Design the cross support for the rear of a barrow's tray, which also ties the two legs together. The datum is on the underside of the tray's floor, midway between two M8 bolts 124 mm either side. At each bolt the floor dips 4.5 mm, and the bolt's neck is 8.3 mm square. The legs are 30 mm steel tubes. At 64 mm below the datum their axes are 181 mm out and 41 mm behind it; from there up they curve back and outward into the handles on an 85 mm radius. Each hand lifts with about 230 N, 77 mm outside its leg, which tries to turn the legs sideways. The legs must not be drilled, and their positions scatter slightly. The support also carries about 220 N of the tray's load. It lives outdoors, and 100,000 are needed yearly.

Each hand's pull puts 230 N x 77 mm = 18 N m on a leg joint, so the joint needs depth more than thickness. The piece is folded from 2.5 mm S355 in a progressive die and welded to the legs.

At the back a web 64 mm deep stands between the legs, its ends cut to follow the tubes. Alone, it takes the 18 N m at about 10 MPa over its full depth. The legs curve away behind its upper part, so its seams are only about 40 mm high, and there the stress is about 27 MPa, still little for S355. The ends of the top are folded down as gussets, 24 mm deep at the front and 64 at the rear, whose back edges meet the front of each leg. Web and gusset thus give each leg two seams at right angles, like the corner of a box. An 11 mm notch where they meet lets both folds be made.

Cups 4.5 mm deep take the floor's dips, and 9 x 13 mm slots take up the scatter.

The model, in FreeCAD:

```python
"""Rear bearer. Web and gusset make a box corner at each leg, with a seam on either side of it."""

import FreeCAD as App
import Part
from FreeCAD import Vector

SIDES = (1, -1)
M8_HOLE = 9
SLOT_L, SLOT_R = 13, 1  # the slots under the tray's square holes hold the bolts' necks and take up the welding jig's scatter
BEND_R = 85
DIMPLE_DEPTH = 4.5
REAR_BOLTS = (124, 678)
BEARER_T, BEARER_BEND_R = 2.5, 5
CUP_D = 36  # flat of the cups that take the tray's dimples
REAR_BEARER_L, REAR_BEARER_H, REAR_BEARER_HALF = 337, 64, 46  # its back web stands between the legs
WEB_COPE, WEB_COPE_R = 2.5, 300  # the web's ends follow the legs along the weld
GUSSET_X, GUSSET_TOE = 178, 24  # its ends are folded down as gussets, so deep at the front, which butt on the legs
GUSSET_HEEL = 26  # their back edges follow the legs' bends, from so far behind the bolts
GUSSET_RELIEF = 11  # the corner between gusset and web is notched out


def neck_hole(length):
    """What is punched out for a bolt's square neck: a square, or a slot along y."""
    block = Part.makeBox(M8_HOLE, length, 2 * M8_HOLE, Vector(-M8_HOLE / 2, -length / 2, -M8_HOLE))
    upright = [e for e in block.Edges if abs(e.CenterOfMass.z) < 0.01]
    return block.makeFillet(SLOT_R, upright)


def bearer(section, bolt_x):
    """A bent section with a slotted cup under each bolt. Its origin is on top, between the bolts."""
    cup = Part.makeCone(CUP_D / 2, CUP_D / 2 + DIMPLE_DEPTH, DIMPLE_DEPTH, Vector(0, 0, -DIMPLE_DEPTH))
    part = section
    for side in SIDES:
        part = part.fuse(cup.translated(Vector(side * bolt_x, 0, -BEARER_T)))
    for side in SIDES:
        part = part.cut(cup.translated(Vector(side * bolt_x, 0, 0)))
        part = part.cut(neck_hole(SLOT_L).translated(Vector(side * bolt_x, 0, 0)))
    return part.removeSplitter()


def rounded_block(half, bottom, top, length, radius):
    """A block along y with its two long top edges rounded."""
    block = Part.makeBox(2 * half, length, top - bottom, Vector(-half, -length / 2, bottom))
    edges = [e for e in block.Edges
             if abs(e.CenterOfMass.x) > half - 0.01 and e.CenterOfMass.z > top - 0.01]
    return block.makeFillet(radius, edges)


def channel(half, depth, length):
    """A channel along y, open below."""
    inner = BEARER_BEND_R
    outer = inner + BEARER_T
    return rounded_block(half, -depth, 0, length, outer).cut(
        rounded_block(half - BEARER_T, -depth, -BEARER_T, length, inner)
    )


half, depth, notch = REAR_BEARER_HALF, REAR_BEARER_H, GUSSET_RELIEF
points = [(-half, 0), (-half, -GUSSET_TOE), (GUSSET_HEEL - notch, -depth), (half, -depth), (half, -notch),
          (half - notch, -notch), (half - notch, 0), (-half, 0)]
outline = Part.Face(Part.makePolygon([Vector(-GUSSET_X, y, z) for y, z in points])).extrude(Vector(2 * GUSSET_X, 0, 0))
leg_bends = Part.makeCylinder(BEND_R, 2 * GUSSET_X, Vector(-GUSSET_X, GUSSET_HEEL + BEND_R, -depth), Vector(1, 0, 0))
section = channel(GUSSET_X, depth, 2 * half).common(outline.cut(leg_bends))

# the web
back = Part.makeBox(REAR_BEARER_L, half, depth, Vector(-REAR_BEARER_L / 2, 0, -depth))
web = channel(half, depth, REAR_BEARER_L).rotated(Vector(0, 0, 0), Vector(0, 0, 1), 90).common(back)
for side in SIDES:
    cope_x = side * (REAR_BEARER_L / 2 - WEB_COPE + WEB_COPE_R)
    web = web.cut(Part.makeCylinder(WEB_COPE_R, half, Vector(cope_x, 0, -depth), Vector(0, 1, 0)))

result = bearer(section.fuse(web).removeSplitter(), REAR_BOLTS[0])
Part.show(result)
```
